An optical sensor on a round circuit board reads a code disc on a motor's shaft. This part holds the board on the motor's end bracket. The sensor must come within 0.1 mm of its track sideways, with no adjustment. Heights are from the bracket's rear face, outward. Angles run anticlockwise as seen from inside the motor.

- Bracket: bore 41 mm, true to the shaft, free to 3.3 mm deep. Three M3 screws on a 56 mm circle, at 60°, 180° and 300°. Around it is a wall of 33 mm radius.
- Board: 56 mm across, underside at height 18. Three 2.9 mm thread-forming screws at radius 22.5, at 30°, 150° and 270°. Two 2.1 mm locating holes at the same radius, at 120° and 330°.
- Disc: 34 mm across, height 14.5 to 15.5. Its hub is 16 mm across and is fitted afterwards.
- Up to 106 °C.
- 20,000 a year.

Two fits lie between the bracket and the sensor, and together they may use 0.1 mm. The pilot is 40.9 mm in a 41 mm bore, 0.05 mm a side. Two 2 mm pins in the board's 2.1 mm holes use the other 0.05. A moulded pilot wouldn't hold that, so it is moulded 0.3 mm a side oversize and turned true to the pins. The pins aren't opposite each other, so the board fits only one way round.

PPS with 40 % glass stays stiff and keeps its size at 106 °C.

The body is a cup, 47 mm outside with a 2 mm wall, round the disc. A 21 mm hole lets the hub through. Three posts carry the board at 18 mm and clear the disc's edge by 2.3 mm. Each has a 2.4 mm hole, 9.5 mm deep, for its screw, and is cored from below to avoid a thick lump.

Three ears, 3 mm thick, take the M3 screws and end 1 mm inside the surrounding wall.

The model, in CadQuery:

```python
"""Encoder base. It seats on the bracket's rear face at z = 0, and z points into the motor: heights outward are negative here."""

import math
import cadquery as cq

REAR_SHOULDER_D = 41
COLUMN_R = 28  # from the axis to the three M3 screws
BASE_D = 47
BASE_WALL = 2
BASE_H = 18
BASE_HOLE = 21
BASE_EAR = (8, 3)
POST_R = 22.5
POST_D = 6.5
POST_ANGLE = 30
GUIDE_ANGLES = (120, 330)  # two pins that locate the board, one way only
GUIDE_PIN = (2, 2.4)
GUIDE_POST_D = 3.6
CLEAR = {2.5: 2.9, 3: 3.4, 4: 4.5}


def polar(radius, angle):
    return radius * math.cos(math.radians(angle)), radius * math.sin(math.radians(angle))


def lean(depth, angle):
    return depth * math.tan(math.radians(angle))


def around(radius, count, first):
    return [polar(radius, first + k * 360 / count) for k in range(count)]


BASE_SCREWS = around(COLUMN_R, 3, 60)
POSTS = around(POST_R, 3, POST_ANGLE)
GUIDES = [polar(POST_R, a) for a in GUIDE_ANGLES]


def half_section(points):
    """The outline of a round feature, through (radius, z), or (radius, z, corner radius)."""
    wire = cq.Wire.makePolygon([cq.Vector(p[0], 0, p[1]) for p in points], close=True)
    for u, v, radius in (p for p in points if len(p) == 3):
        corner = cq.Workplane(obj=wire).vertices(cq.selectors.NearestToPointSelector((u, 0, v)))
        wire = wire.fillet2D(radius, corner.vals())
    return cq.Workplane("XZ").newObject([wire]).toPending()


def boss(d, height, draft, edge=0):
    """A tapered boss or core pin from z = 0, upward or downward, d across at its root."""
    tip = d / 2 - lean(abs(height), draft)
    section = [(0, 0), (d / 2, 0), (tip, height, edge) if edge else (tip, height), (0, height)]
    return half_section(section).revolve(360, (0, 0, 0), (0, 1, 0))


BASE_PILOT_H = 2
BASE_PLAY = 0.1
BASE_STOCK = 0.3  # on the pilot as moulded
BASE_PILOT_R = (REAR_SHOULDER_D - BASE_PLAY) / 2
BASE_PILOT = [(BASE_PILOT_R - 0.4, BASE_PILOT_H), (BASE_PILOT_R, BASE_PILOT_H - 0.4), (BASE_PILOT_R, 0), (BASE_PILOT_R + 1, 0)]
POST_HOLE = (2.4, 9.5)  # for a 2.9 thread-forming screw


def base_moulding():
    """A cup round the disc: it seats on the rear bracket at z = 0, with a pilot in its bore, and carries the board on three posts and two pins."""
    r, pilot, rim = BASE_D / 2, BASE_PILOT_R + BASE_STOCK, 2.5 - BASE_H
    slope = lean(-rim, 1)
    section = [
        (BASE_HOLE / 2, 0), (pilot - BASE_WALL, 0), (pilot - BASE_WALL + 0.1, BASE_PILOT_H), (pilot - 0.1, BASE_PILOT_H), (pilot, 0),
        (r, 0), (r - slope, rim), (r - BASE_WALL, rim), (r - BASE_WALL - slope, -BASE_WALL, 1), (BASE_HOLE / 2 + 0.05, -BASE_WALL),
    ]
    base = half_section(section).revolve(360, (0, 0, 0), (0, 1, 0))

    ear = (
        cq.Workplane(cq.Plane(origin=(COLUMN_R - 2, 0, 0), xDir=(1, 0, 0), normal=(0, 0, -1)))
        .placeSketch(cq.Sketch().rect(BASE_EAR[0] + 4, BASE_EAR[0]).vertices().fillet(2.5))
        .extrude(BASE_EAR[1], taper=1)
        .cut(cq.Workplane("XY").circle(r - 1).extrude(BASE_H, both=True))
    )
    for angle in (60, 180, 300):
        base = base.union(ear.rotate((0, 0, 0), (0, 0, 1), angle))

    post = boss(POST_D + 0.3, -BASE_H, 0.7)
    post = post.cut(boss(POST_D - 3, POST_HOLE[1] + 1.5 - BASE_H, 1, 0.5))
    core = boss(POST_D - 3, POST_HOLE[1] + 1.5 - BASE_H, 1, 0.5)
    screw_hole = boss(POST_HOLE[0] + 0.05, POST_HOLE[1], 0.6).translate((0, 0, -BASE_H))
    for x, y in POSTS:
        base = base.union(post.translate((x, y, 0)))
        base = base.cut(core.translate((x, y, 0))).cut(screw_hole.translate((x, y, 0)))

    guide_post = boss(GUIDE_POST_D + 0.3, -BASE_H, 0.7)
    guide_pin = boss(GUIDE_PIN[0], -GUIDE_PIN[1], 0.5, 0.6).translate((0, 0, -BASE_H))
    for x, y in GUIDES:
        base = base.union(guide_post.translate((x, y, 0))).union(guide_pin.translate((x, y, 0)))

    return base.cut(cq.Workplane("XY").pushPoints(BASE_SCREWS).circle(CLEAR[3] / 2).extrude(BASE_H, both=True))


pilot_cut = half_section([*BASE_PILOT, (BASE_PILOT[-1][0], BASE_PILOT_H)]).revolve(360, (0, 0, 0), (0, 1, 0))

result = base_moulding().cut(pilot_cut)
```
